This beam carries a gripping tool and a 60 kg part at the end of a hand-guided arm. It lies level, and x counts from the elbow's upright axis.

- Elbow end: a round flange, 190 mm across, is permanently joined on top at x = 0.
- Wrist end: a round flange, 148 mm across, is joined underneath at x = 1,100 mm. Its screws leave 77 mm of width for the beam and its joints.
- Both ends are closed by plates 48 mm square, the same as on the arm's upright tube.
- Hose ties: M4 screws in the underside at x = 240, 535 and 820 mm.
- Load: the part hangs up to 341 mm beyond the wrist axis, or as far to one side. The tool adds about 43 kg at the wrist.
- The load comes and goes with every pick, for two million picks.
- Damp, oily workshop; 80 a year.

Fatigue at the elbow joint decides the wall. The worst place is the weld toe in front of the flange, 95 mm from the axis. There each pick adds 589 N × 1.346 m = 792 N m.

The end plates call for a tube 50 mm square. With an 8 mm wall and 10 mm corners it has 14.6 cm³, so the stress swings by 54 MPa. A 5 mm wall would leave 10.8 cm³ and 73 MPa. Over two million picks such a toe bears a swing of only about 50 MPa as welded, and about 65 MPa once it is ground smooth. So the toe in front of the elbow's flange must be ground. The 5 mm wall fails even then; the 8 mm wall holds with a fifth to spare. With the tool and the beam's own weight the peak is about 90 MPa, which S355 carries easily.

A part held to one side twists the beam with 589 × 0.341 = 201 N m; a closed section suits that.

The tube is sawn to 1,200 mm. It runs 50 mm past each axis and still ends within both flanges, so a weld can go all round. The only other work before welding is three M4 threads in the underside, where the wall gives them 8 mm.

The part in CadQuery (millimetres):

```python
"""Forearm. x = 0 is the elbow's axis, but the wrist lies toward -x, at -1100; z = 0 is the tube's middle, with the top at +z."""

import cadquery as cq

REACH = 1100
ARM = 50
ARM_OVER = 50
FOREARM_WALL, FOREARM_R = 8, 10  # hot-finished hollow section to EN 10210
FOREARM_TIES = (-240, -535, -820)


def tube(w, h, wall, r, length, plane):
    outer = plane.rect(w, h).extrude(length).edges("|X").fillet(r)
    inner = (
        plane.rect(w - 2 * wall, h - 2 * wall)
        .extrude(length)
        .edges("|X")
        .fillet(max(r - wall, 0.5))
    )
    return outer.cut(inner)


ties = (
    cq.Workplane("XY", origin=(0, 0, -ARM / 2))
    .pushPoints([(x, 0) for x in FOREARM_TIES])
    .circle(2)
    .extrude(FOREARM_WALL + 1)
)

result = tube(
    ARM,
    ARM,
    FOREARM_WALL,
    FOREARM_R,
    REACH + 2 * ARM_OVER,
    cq.Workplane("YZ", origin=(-REACH - ARM_OVER, 0, 0)),
).cut(ties)
```
